- Shares a brake pedal's pull equally between two cables, one per rear wheel, even when they stretch unequally.
- It sits across the pedal in a spherical bearing: inner ring 10 mm wide, bore 11.984 mm, meant for a press fit.
- The cables pull square to the bar, 19 mm to each side of the bearing's middle. Their ends need a 4.5 mm hole.
- Fixed lugs stand 26 mm to each side of the middle, and the bar may tilt up to 6 degrees between them.
- Pull: 1.9 kN on each cable in a panic stop.
- Under the floor, wet and dirty.
- 2,000 a year.

This is a small beam held in the middle and pulled at both ends. A 12 mm round bar carries the pull, pressed 0.016 mm into the bearing, and a collar on it is the stop for the day that a cable breaks.

Its length is 50 mm. Tilted by 6 degrees it spans 51 mm, so it still clears the lugs by 0.5 mm a side. The lugs would not stop it there, though: even corner to corner it measures only 51.4 mm, so with one cable broken a plain bar would swing on to about 25 degrees, and the other brake would lose 8 mm of the 16.5 mm that a full pedal stroke pulls. The bar therefore has a collar 30 mm in diameter and 4 mm thick, turned in one piece with it and starting 7 mm from the middle; this meets the 10 mm thick pedal lever at about 7 degrees, and only 2.5 mm is lost. The two 4.5 mm cross holes sit at 19 mm, where bending has almost run out, with 3.7 mm of metal beyond them.

Bending peaks in the bearing: 1.9 kN x 16.5 mm = 31 Nm over 170 mm³, about 185 MPa. C45 bears that, where mild steel would come close to yielding. If one cable broke, the other could see nearly twice the pull, and with the collar as the stop its whole arm counts: 3.8 kN x 19 mm = 72 Nm, about 425 MPa, with 40 MPa of tension on top. C45 thick enough for the collar yields at about 430 MPa even when quenched and tempered, so the bar is made of quenched and tempered 42CrMo4, which yields at about 750 MPa, and a 1 mm radius eases the corner at the collar's foot. That case should still be tested, as the collar also pushes the bar lengthwise with some 4.6 kN and may shift it in the bearing until its end meets a lug.

The bar is turned, drilled, tumbled and zinc-plated, with the bearing's seat masked to keep the fit. The end that goes through the bearing, the one without the collar, is turned to 11.95 mm before plating, or the bore would scrape off its zinc. Steel this strong can take up hydrogen in the plating bath and crack later, so the bar is baked at about 200 °C straight after plating.

The part in OpenSCAD (millimetres):

```openscad
// Balance bar. Rocks in the brake pedal, and so shares its pull between the two cables.

$fn = 96;

BALANCE_L = 50;
BALANCE_HOLE = 4.5;
BALANCE_X = 19;
BEARING_GE12 = [12, 22, 10];
BALANCE_END = 11.95;  // diameter of the end that goes through the bearing, before plating
COLLAR = [30, 4];     // diameter and thickness
COLLAR_AT = 7;        // its start from the bar's middle
COLLAR_FILLET = 1;    // the radius at its foot
SIDES = [1, -1];      // driver's side, passenger's side

seat = BEARING_GE12[2] / 2;

module bar() {
    r = BEARING_GE12[0] / 2;
    end = [
        [0, -BALANCE_L / 2],
        [BALANCE_END / 2, -BALANCE_L / 2],
        [BALANCE_END / 2, -seat],
        [r, -seat]
    ];
    foot = [
        for (i = [0 : 24])
            let (a = 180 - i * 90 / 24)
            [r + COLLAR_FILLET * (1 + cos(a)), COLLAR_AT - COLLAR_FILLET * (1 - sin(a))]
    ];
    // The collar meets the pedal lever, and so stops the tilt when a cable breaks
    collar = [
        [COLLAR[0] / 2, COLLAR_AT],
        [COLLAR[0] / 2, COLLAR_AT + COLLAR[1]],
        [r, COLLAR_AT + COLLAR[1]]
    ];
    rotate_extrude()
        polygon(concat(end, foot, collar, [[r, BALANCE_L / 2], [0, BALANCE_L / 2]]));
}

module holes() {
    for (side = SIDES)
        translate([0, 0, side * BALANCE_X])
            rotate([0, 90, 0])
                cylinder(d = BALANCE_HOLE, h = 20, center = true);
}

difference() {
    bar();
    holes();
}
```
